In a twin pulse-jet fogger, this pipe leads the right engine's exhaust forward and brings it close to its neighbour's. It starts in a welded socket, 20.2 mm in bore and 6 mm deep. From the middle of its start, it must run straight ahead at first, shift 33.5 mm to the left within about 140 mm, where a narrow shroud begins, and end at 745 mm, parallel to its start. At 720 mm it slides in a support with a 20.6 mm bore. At 677 mm a 10 mm injector boss is welded in from below, leaning 30 degrees to the left. The gas comes from a chamber at 600 °C and pulses constantly. The bore must stay smooth and open. One a robot, 100 a year.

Socket and support call for a 20 mm tube. I take stainless 304 with a 1 mm wall: it stands the heat, welds to the socket, and is light enough for one sliding support at the far end.

The sideways step is two equal and opposite bends of 25 degrees in one plane. At a 60 mm radius they shift the axis by 11.2 mm, and the 52.7 mm straight between them adds 22.3 mm, together 33.5 mm. The radius is three times the diameter, so the tube bends without marked flattening and the bore stays open.

A 40 mm straight lead comes first, which leaves the bender a grip and the weld a plain end. The step is complete 138 mm from the start, as the shroud begins.

From there the tube runs straight, so it can slide in its support as it grows: about 745 × 18.5e-6 × 580 = 8 mm. A 10.2 mm hole through one wall takes the injector's boss.

The part in build123d (millimetres):

```python
"""Resonance tube."""

import math
from build123d import *

SLIP = 0.2  # play of a pilot in a laser-cut hole
CHAMBER_X = 46
CHAMBER_L = 65
CONE_L = 48
PIPE_D, PIPE_WALL, PIPE_X, PIPE_BEND, PIPE_R, PIPE_LEAD, PIPE_END, PIPE_SOCKET = 20, 1, 12.5, 25, 60, 40, 950, 6
INLET_PILOT = (26, 10)
MIXER_L = 52
MIXER_FROM = INLET_PILOT[1] - PIPE_SOCKET
CHAMBER_FROM = MIXER_FROM + MIXER_L - PIPE_SOCKET + CONE_L
PIPE_FROM = CHAMBER_FROM + CHAMBER_L + CONE_L - PIPE_SOCKET
PIPE_SLANT = (CHAMBER_X - PIPE_X - 2 * PIPE_R * (1 - math.cos(math.radians(PIPE_BEND)))) / math.sin(math.radians(PIPE_BEND))
PIPE_TAIL = PIPE_END - PIPE_FROM - PIPE_LEAD - 2 * PIPE_R * math.sin(math.radians(PIPE_BEND)) - PIPE_SLANT * math.cos(math.radians(PIPE_BEND))
LANCE_Y = 882
LANCE_LEAN = 30
LANCE_BOSS = (10, 10)
UP = (Align.CENTER, Align.CENTER, Align.MIN)


def on_lance(side, r):
    """A place on the axis of that side's injector, at r from the middle of its resonance tube."""
    return Pos(side * PIPE_X, LANCE_Y) * Rot(0, 180 + LANCE_LEAN, 0) * Pos(0, 0, r)


side = 1

with BuildPart() as tube:
    with BuildLine() as path:
        run = Line((0, 0), (0, PIPE_LEAD))
        for angle, length in ((PIPE_BEND, PIPE_SLANT), (-PIPE_BEND, PIPE_TAIL)):
            bend = JernArc(run @ 1, run % 1, PIPE_R, side * angle)
            run = Line(bend @ 1, bend @ 1 + (bend % 1) * length)
    with BuildSketch(Plane.XZ):
        Circle(PIPE_D / 2)
        Circle(PIPE_D / 2 - PIPE_WALL, mode=Mode.SUBTRACT)
    sweep(path=path.wire())
    with Locations(Pos(-side * CHAMBER_X, -PIPE_FROM) * on_lance(side, 0)):
        Cylinder((LANCE_BOSS[0] + SLIP) / 2, PIPE_D, align=UP, mode=Mode.SUBTRACT)

result = tube.part
```
